Inside each of the rover's four shoulder joints, two cables must unplug so that a wheel can be taken off. Design the bracket that holds their sockets. It turns with the arm.

Datum is the outer face of an 80 mm flange, on its axis. A boss 26 mm across and 10 mm high stands in the flange's middle, and the cables come out of it. Round the flange the arm has an 81 mm bore, which ends 19 mm above the datum.

- The sockets need panel holes of 18 and 12 mm. Their flanges are 21 and 15 mm across, they reach 14 mm behind the panel's front face, and the panel may be 2 mm thick.
- Leave at least 12 mm between boss and sockets for the cables to spread.
- Plugs reach 32 mm in front of the panel and must end within 75 mm of the datum.
- A gloved hand pushes or pulls with up to 50 N.

Eight a year, for vacuum and -170 °C.

The sockets have to stand over the cable outlet, while the foot has to stand beside it. A C-shaped strip does both: 2 mm 5052 sheet, laser cut and bent twice.

The foot starts 15 mm from the axis, 2 mm clear of the boss. The upright's outer face is at 33 mm, where the wider side's corner reaches 39.8 mm radius and just stays on the flange, 0.7 mm clear of the arm's bore. The foot has no holes; it is bonded.

The panel's front face is 38 mm above the flange. That leaves 14 mm between boss and sockets, and the plugs end at 70 mm. The holes are 19 mm apart, so the two socket flanges clear each other by 1 mm.

A 50 N pull at 32 mm from the upright bends its 42.5 x 2 mm section to 57 MPa, well under this sheet's yield of about 195 MPa.

A suit's glove reaches for the plugs here, and could tear on sharp laser-cut edges or square corners. So all open cut edges are broken by 0.3 mm, and the strip's four free corners, two on the panel and two on the foot, are rounded to 3 mm. The rims of the two holes stay plain, as the sockets cover them.

The part in OpenSCAD (millimetres):

```openscad
/*
Coupling bracket. Stands on the guard flange and holds the sockets at which the limb is unplugged.

The flange's outer face, the brief's datum, is at z = 6; z points from it to the sockets.
*/

$fn = 96;

OUT_PILOT = 3;
GUARD_FLANGE = [80, 3];
COUPLINGS = [[18, 6], [12, -13]];  // hub, steering: diameter, y
COUPLING_Z = 44;
SKIN_T = 2;
EDGE_BREAK = 0.3;  // on the open cut edges that a suit's glove meets
CORNER_R = 3;

BEND_R = 4;  // outside of the sheet
WALL_X = 33;
PANEL_X = -14;
FOOT_X = 15;
SIDES = [-20, 22.5];  // along -y
eps = 0.01;

foot = OUT_PILOT + GUARD_FLANGE[1];
bend_x = WALL_X - BEND_R;
wall_h = COUPLING_Z - foot - 2 * BEND_R;

// Cross-section of the strip, its distance from the bend's axis along x.
module section() {
    inner = BEND_R - SKIN_T;
    c = EDGE_BREAK;
    polygon([
        [inner + c, SIDES[0]], [BEND_R - c, SIDES[0]],
        [BEND_R, SIDES[0] + c], [BEND_R, SIDES[1] - c],
        [BEND_R - c, SIDES[1]], [inner + c, SIDES[1]],
        [inner, SIDES[1] - c], [inner, SIDES[0] + c]
    ]);
}

// Straight strip along y.
module strip(length) {
    translate([0, length, 0])
        rotate([90, 0, 0])
            linear_extrude(length) section();
}

// Strip along y with a free end: rounded corners and broken edges.
module leaf(length) {
    hull() {
        strip(eps);
        for (z = [SIDES[0] + CORNER_R, SIDES[1] - CORNER_R])
            translate([BEND_R - SKIN_T, length - CORNER_R, z])
                rotate([0, 90, 0]) {
                    cylinder(r = CORNER_R - EDGE_BREAK, h = SKIN_T);
                    translate([0, 0, EDGE_BREAK])
                        cylinder(r = CORNER_R, h = SKIN_T - 2 * EDGE_BREAK);
                }
    }
}

// A bend out of the wall and the leaf that follows it.
module bent_leaf(length) {
    rotate_extrude(angle = 90) section();
    rotate([0, 0, 90]) leaf(length);
}

difference() {
    rotate([90, 0, 0]) {
        // panel
        translate([bend_x, COUPLING_Z - BEND_R, 0])
            bent_leaf(bend_x - PANEL_X);
        // wall
        translate([bend_x, foot + BEND_R, 0])
            strip(wall_h);
        // foot
        translate([bend_x, foot + BEND_R, 0])
            mirror([0, 1, 0])
                bent_leaf(bend_x - FOOT_X);
    }

    for (c = COUPLINGS)
        translate([0, c[1], COUPLING_Z - SKIN_T - eps])
            cylinder(d = c[0], h = SKIN_T + 2 * eps);
}
```
